Behind the turning brush of a floor robot, some dirt is thrown backward and would escape under the machine. This part closes the gap and sends it up the ramp.

- It is fixed to a flat plastic face, 145 mm wide, that runs from 10 to 13.8 mm above the floor. The face looks toward the brush and leans 24.6° from upright, its lower edge nearer the brush.
- It must reach the floor, yet give way to rug edges and to grit.
- The brush has bristles along 132 mm and a radius of 20.5 mm. Its axis is 19 mm above the floor and 20 mm ahead of the face's lower edge.
- The robot mostly drives with the brush ahead; drag must not peel the part off.
- Indoor use, dust, damp; 60,000 a year.

A gap of 10 mm that must stay closed yet yield calls for a flexible lip. EPDM sheet 1 mm thick bends easily and stands ageing and damp. The shape is a plain rectangle, so a steel-rule die cuts it from sheet and no mould is needed.

It is 140 mm long, 4 mm beyond the bristles at each end and within the 145 mm face.

Its width follows from the slope. The top edge sits 13.3 mm above the floor, half a millimetre below the top of the face. Down the lean that is 13.3 / cos 24.6° = 14.6 mm to the floor. About 3.6 mm of this is glued to the face, and 11 mm hangs free.

It lies on the side toward the brush. When the robot drives forward, a rug's edge therefore presses it against the face and does not peel it off. The brush clears it by about 0.4 mm at the closest, level with the face's lower edge. Corners are rounded to 1 mm.

CAD program (CadQuery, mm):

```python
"""Scraper, drawn flat: the top edge lies on y = 0, y runs down the slope to the floor, and the glued side is at z = 0."""

import cadquery as cq

SCRAPER = (140, 14.6, 1)
t = SCRAPER[2]

result = (
    cq.Workplane("XY")
    .box(SCRAPER[0], SCRAPER[1], t, centered=(True, False, False))
    .edges("|Z")
    .fillet(1)
)
```
